The cutting height of a mower is shown by a red rod, 4 mm thick, that rises through the lid of the sealed chassis. This piece covers the rod, keeps water out and carries the scale. Zero is the floor of its seat, a recess 17.25 mm across and 1.4 mm deep round an 8 mm hole. The rod's tip stands at 1.9 mm for a cut of 25 mm and at 31.9 mm for 55 mm, and the owner should read steps of 5 mm. A flap closes 36 mm above the seat. Hands knock against it while the flap is open, and it is hosed and stands in the sun at times. The yearly need is 20,000.

The rod moves 30 mm through an open hole, and a sliding seal round it would wear and drag. A closed tube over the rod needs only one static joint, at its foot. Polycarbonate is clear and takes knocks that would crack acrylic.

The tube is 11 mm outside and 8 mm inside, narrowing to 7.3 mm at the top so that the core draws. The rod therefore has at least 1.6 mm of air all round and never rubs. The inside ends at 32.5 mm, 0.6 mm above the highest tip. With its roof the piece is 33.8 mm high and clears the flap.

The foot is 17 mm across and 1.1 mm thick. Its ring is glued into the recess and lies just below the lid's surface.

Seven V-shaped grooves, 0.3 mm deep, run round the outside from 1.9 to 31.9 mm, one for each 5 mm. They can't wear off like print. The mould is split along the tube's axis, which frees the grooves, and a slide forms the bore.

The part in build123d (millimetres):

```python
"""Sight glass. Its foot lies on z = 0, glued into the lid. The pointer's tip passes a tick at each 5 mm, from 25 to 55."""

import math
from build123d import *

CONSOLE_Z = 244
HEIGHT_TRAVEL = 15
POINTER_Z = 189.5
POINTER_L = 70
GLASS_D, GLASS_BORE, GLASS_FOOT, GLASS_SEAT, TICK_STEP = 11, 8, 17, 1.4, 5
UP = Vector(0, 0, 1)


def half_section(*points):
    """A sketch to revolve about Z, from (radius, z); a third number rounds that corner."""
    return Plane.XZ * outline(points)


def outline(corners, grow=0.0):
    """A polygon from (x, y) or (x, y, radius), grown outward."""
    points = [Vector(c[0], c[1]) for c in corners]
    if sum(a.cross(b).Z for a, b in zip(points, points[1:] + points[:1])) < 0:
        return outline(corners[::-1], grow)
    turns = []
    for k, corner in enumerate(corners):
        come, go = (points[k] - points[k - 1]).normalized(), (points[(k + 1) % len(points)] - points[k]).normalized()
        p = points[k] + (come + go).cross(UP) * (grow / (1 + come.dot(go)))
        if len(corner) < 3:
            turns.append([p])
            continue
        radius, half = corner[2] + math.copysign(1, come.cross(go).Z) * grow, math.acos(come.dot(go)) / 2
        turns.append([p - come * radius * math.tan(half), p + (go - come).normalized() * radius * (1 / math.cos(half) - 1), p + go * radius * math.tan(half)])
    arcs = [Edge.make_three_point_arc(*t) for t in turns if len(t) == 3]
    face = Face(Wire(arcs + [Edge.make_line(a[-1], b[0]) for a, b in zip(turns, turns[1:] + turns[:1]) if (a[-1] - b[0]).length > 1e-6]))
    return face if face.normal_at().Z > 0 else -face


GLASS_Z = CONSOLE_Z - GLASS_SEAT

middle = POINTER_Z + POINTER_L - GLASS_Z
top = middle + HEIGHT_TRAVEL + 0.6
with BuildPart() as glass:
    revolve(half_section((GLASS_BORE / 2, 0), (GLASS_FOOT / 2, 0), (GLASS_FOOT / 2, 1.1), (GLASS_D / 2, 1.3), (GLASS_D / 2, top + 1, 0.8), (0, top + 1.3), (0, top), (GLASS_BORE / 2 - 0.35, top)), Axis.Z)
    for z in range(-HEIGHT_TRAVEL, HEIGHT_TRAVEL + 1, TICK_STEP):
        revolve(half_section((GLASS_D / 2 - 0.3, middle + z), (GLASS_D / 2 + 0.1, middle + z - 0.4), (GLASS_D / 2 + 0.1, middle + z + 0.4)), Axis.Z, mode=Mode.SUBTRACT)

result = glass.part
```
